Two servo cables, each 8 mm thick, run along the turning axis of a robot's forearm, through the middle of a reducer whose hollow input spins at up to 2,250 rpm. They need a guard that turns with the forearm, ±180 degrees. Take the front face of the forearm's flange as zero: the flange has a bore of 32 mm, 18 mm deep. Behind it the spinning parts, with a bore of 36 mm, reach from 19 to 112 mm, and the heads of their six screws, on a circle of 45 mm, to 116 mm. A fixed plate with a 28 mm hole for the same cables stands at 119 mm. The guard goes in from the front and must not work loose. The place is dry. The yearly need is 40.

The cables must never touch the spinning bore, so the guard is one plain tube right through it. It ends 118 mm behind the flange's face, 6 mm past the spinning bore, 2 mm past the screw heads behind it and 1 mm short of the fixed plate.

Its outside is 31.4 mm along the reducer, which leaves 2.3 mm all round. The 26 mm bore takes both cables with room to twist, and its ends are chamfered to spare their jackets.

Only the front 18 mm hold it. There the tube measures 32.05 mm, a press fit of 0.05 in the flange, so it needs no screws. At a general tolerance of ±0.3 mm on both diameters the tube could sit 0.55 mm loose, so it is turned to 32 s6 here (32.043 to 32.059 mm). The flange's designer is asked to bore the flange to 32 H7 (32 to 32.025 mm), which leaves a press of 0.018 to 0.059 mm. A collar 40 mm wide and 3 mm thick stops it at the right depth. The thinner rear part slips through the bore before the press fit starts.

It carries no load but the cables. Aluminium 6061-T6 bar turns quickly, and the piece needs no finish.

The part in FreeCAD (millimetres):

```python
"""J4 cable tube. Its z runs forward along the forearm from the elbow's axis; the flange's front face, the brief's zero, is z = 290."""

import math
import FreeCAD as App
import Part
from FreeCAD import Vector

WAVE_4_OUT_Z = 25  # size 32
J4_SEAT = 247
J4_FLANGE_END = 286
J4_TUBE = 32  # the flange's bore, H7; the tube's seat in it is turned to s6, and drawn in the middle of that band
J4_PLATE_X = 163
J4_PLATE_T = 8


def chamfered(profile):
    """A turned profile (radius, z); a third number chamfers that corner."""
    points = []
    for k, (r, z, *edge) in enumerate(profile):
        for other in (profile[k - 1], profile[(k + 1) % len(profile)]) if edge else ():
            share = edge[0] / math.dist((r, z), other[:2])
            points.append((r + (other[0] - r) * share, z + (other[1] - z) * share))
        if not edge:
            points.append((r, z))
    return points


def turned(profile):
    points = [Vector(r, 0, z) for r, z in chamfered(profile)]
    face = Part.Face(Part.makePolygon(points + [points[0]]))
    return face.revolve(Vector(0, 0, 0), Vector(0, 0, 1), 360)


J4_OUT = J4_SEAT + WAVE_4_OUT_Z
J4_TUBE_START, J4_TUBE_END = J4_PLATE_X + J4_PLATE_T + 1, J4_FLANGE_END + 4
J4_CABLE_TUBE = [(J4_TUBE / 2 - 3, J4_TUBE_START, 1), (J4_TUBE / 2 - 0.3, J4_TUBE_START, 0.5), (J4_TUBE / 2 - 0.3, J4_OUT - 1), (J4_TUBE / 2 + 0.025, J4_OUT), (J4_TUBE / 2 + 0.025, J4_TUBE_END),
                 (J4_TUBE / 2 + 4, J4_TUBE_END), (J4_TUBE / 2 + 4, J4_TUBE_END + 3), (J4_TUBE / 2 - 3, J4_TUBE_END + 3, 1)]


def make_j4_cable_tube():
    return turned(J4_CABLE_TUBE)


result = make_j4_cable_tube()
Part.show(result)
```
